Between a valve's gate and its counter ring, 8.8 mm apart when unlocked, runs a carriage that moves both 236 mm and then slides 9.5 mm further to spread them with 30 stacked pairs of 7.938 mm balls. From its mid-plane and the port axis, valve shut, it meets: a 22 mm crank roller at y = 162.2, sweeping x = -59 to 61 with up to 3.6 kN; the balls, on a 100 mm radius about y = -5.75; five 9.9 mm studs on an 83 mm radius; an 18 x 28 mm stop block on a sixth stud at y = -83, with a 5 mm pin toward the nose; and 5 mm pegs, 8 mm long, for wheels (y = -90, 130) and side pads (y = -112, 152) in rails whose lips are 244 mm apart. Spring tongues 16 mm wide hang 4.5 mm above mid-plane and may sink 0.5 mm; vacuum, 150 °C, 600 a year.

Thickness comes first. Stacked balls have their centres 3.97 mm from the mid-plane. A plate 8.6 mm thick reaches 4.3 mm, so it holds each ball past its centre and still leaves 0.1 mm to the gate and the ring. The ball holes are 8.1 mm.

The plate is 304 for vacuum and baking, cut to outline, faced on both sides and milled where parts run. The crank slot is 22.1 mm wide, with 2 mm to spare beyond each end of the roller's sweep. The stop block's window is 38.5 mm long: 28 for the block, 9.5 for locking and 1 for overrun. The stud slots allow the same motion.

At 240 mm wide, the plate clears the rail lips by 2 mm a side. Recesses 0.6 mm deep lie under the tongues; without them the gap is 0.2 mm, and sinking tongues would load the wheels. Small cross holes vent the peg holes. The large round hole and the long slot remove 1.1 kg.

CAD program (CadQuery, mm):

```python
"""Ball guide."""

from math import cos, radians, sin, tan
import cadquery as cq

DRIVE_X, DRIVE_Y = 86, 305
GUIDE_T, GUIDE_W, GUIDE_NOSE, GUIDE_HOLE = 8.6, 240, -129, 116  # faced on both sides
BALL_HOLE = 8.1
BALL_R, BALL_PLACES = 100, 32  # a pair carries 95 N when locked
LAND = 1.5
OVERRUN = 1
GATE_RAMP = 8
LOCK = GATE_RAMP + LAND
STUD_R = 83
STUD_D = 10
TONGUE_X, TONGUE_TIP = STUD_R * cos(radians(30)), STUD_R * sin(radians(30))
TONGUE_W = 16
TONGUE_ROOM_L, TONGUE_ROOM_DEPTH = 20, 0.6  # pressure from behind sinks the tongues 0.5 with the gate
BLOCK_W = 18
BLOCK_FRONT = 19
BLOCK_REAR = 9
WINDOW_Y = (-STUD_R - BLOCK_FRONT - LOCK, -STUD_R + BLOCK_REAR + OVERRUN)
WHEEL_Y, PAD_Y = (-90, 130), (-112, 152)
PEG_L = 8
LEVER_L = 145
SHUT = 260
CRANK_X, CRANK_Y = DRIVE_X + LEVER_L * cos(radians(SHUT)), DRIVE_Y + LEVER_L * sin(radians(SHUT))
SLOT_X, ROLLER_D = (DRIVE_X - LEVER_L - 2, CRANK_X + 2), 22


def circle_of(radius, count, start=0):
    return [(radius * cos(radians(start + k * 360 / count)), radius * sin(radians(start + k * 360 / count))) for k in range(count)]


STUDS = circle_of(STUD_R, 6, -90)
BALLS = [(x, y - LOCK / 2 - OVERRUN) for x, y in circle_of(BALL_R, BALL_PLACES) if abs(x) > BLOCK_W / 2]
PEGS = [cq.Location((side * GUIDE_W / 2, y, 0), (0, side * 90, 0)) for ys in (WHEEL_Y, PAD_Y) for side in (-1, 1) for y in ys]
VENTS = [(side * (GUIDE_W / 2 - PEG_L - 2), y) for side in (-1, 1) for y in sorted(WHEEL_Y + PAD_Y)]
STOP_HOLE = cq.Location((0, GUIDE_NOSE, 0), (90, 0, 0))


def drilled(d, depth, angle=140):
    """A hole from z = 0 down, with the drill's point."""
    return (
        cq.Workplane("XZ")
        .polyline([(0, 0), (d / 2, 0), (d / 2, -depth), (0, -depth - d / 2 / tan(radians(angle / 2)))])
        .close()
        .revolve(360, (0, 0, 0), (0, 1, 0))
        .val()
    )


def guide_window():
    """The stop block's window."""
    return (
        cq.Workplane("XY")
        .box(BLOCK_W + 0.2, WINDOW_Y[1] - WINDOW_Y[0], 2 * GUIDE_T)
        .edges("|Z")
        .fillet(3.5)
        .translate((0, sum(WINDOW_Y) / 2, 0))
    )


def tongue_room():
    """Recess in the guide under a tongue's end, which keeps the gate's load off the wheels."""
    width = TONGUE_W + 2 * OVERRUN
    return (
        cq.Workplane("XY", origin=(0, 0, GUIDE_T / 2))
        .moveTo(TONGUE_X, TONGUE_TIP - TONGUE_ROOM_L / 2)
        .slot2D(TONGUE_ROOM_L + width, width, 90)
        .extrude(-TONGUE_ROOM_DEPTH)
    )


guide = (
    cq.Workplane("XY")
    .box(GUIDE_W, CRANK_Y + 22 - GUIDE_NOSE, GUIDE_T, centered=(True, False, True))
    .edges("|Z")
    .fillet(10)
    .translate((0, GUIDE_NOSE, 0))
)
guide = (
    guide.moveTo(0, 0)
    .circle(GUIDE_HOLE / 2)
    .extrude(GUIDE_T, both=True, combine="cut")
    .moveTo(0, 122)
    .slot2D(190, 30)
    .extrude(GUIDE_T, both=True, combine="cut")
    .pushPoints([(x, y - LOCK / 2) for x, y in STUDS[1:]])
    .slot2D(LOCK + STUD_D + 6, STUD_D + 6, 90)
    .extrude(GUIDE_T, both=True, combine="cut")
    # the crank's cross slot
    .moveTo(sum(SLOT_X) / 2, CRANK_Y)
    .slot2D(SLOT_X[1] - SLOT_X[0] + ROLLER_D + 0.1, ROLLER_D + 0.1)
    .extrude(GUIDE_T, both=True, combine="cut")
    .cut(guide_window())
)

for k in range(len(STUDS)):
    guide = guide.cut(tongue_room().rotate((0, 0, 0), (0, 0, 1), k * 360 / len(STUDS)))

guide = guide.pushPoints(BALLS).circle(BALL_HOLE / 2).extrude(GUIDE_T, both=True, combine="cut")
for peg in PEGS:
    guide = guide.cut(cq.Workplane(obj=drilled(5, PEG_L + 3).moved(peg)))
guide = guide.pushPoints(VENTS).circle(1).extrude(GUIDE_T, both=True, combine="cut")
guide = guide.cut(cq.Workplane(obj=drilled(5.2, WINDOW_Y[0] - GUIDE_NOSE).moved(STOP_HOLE)))

result = guide
```
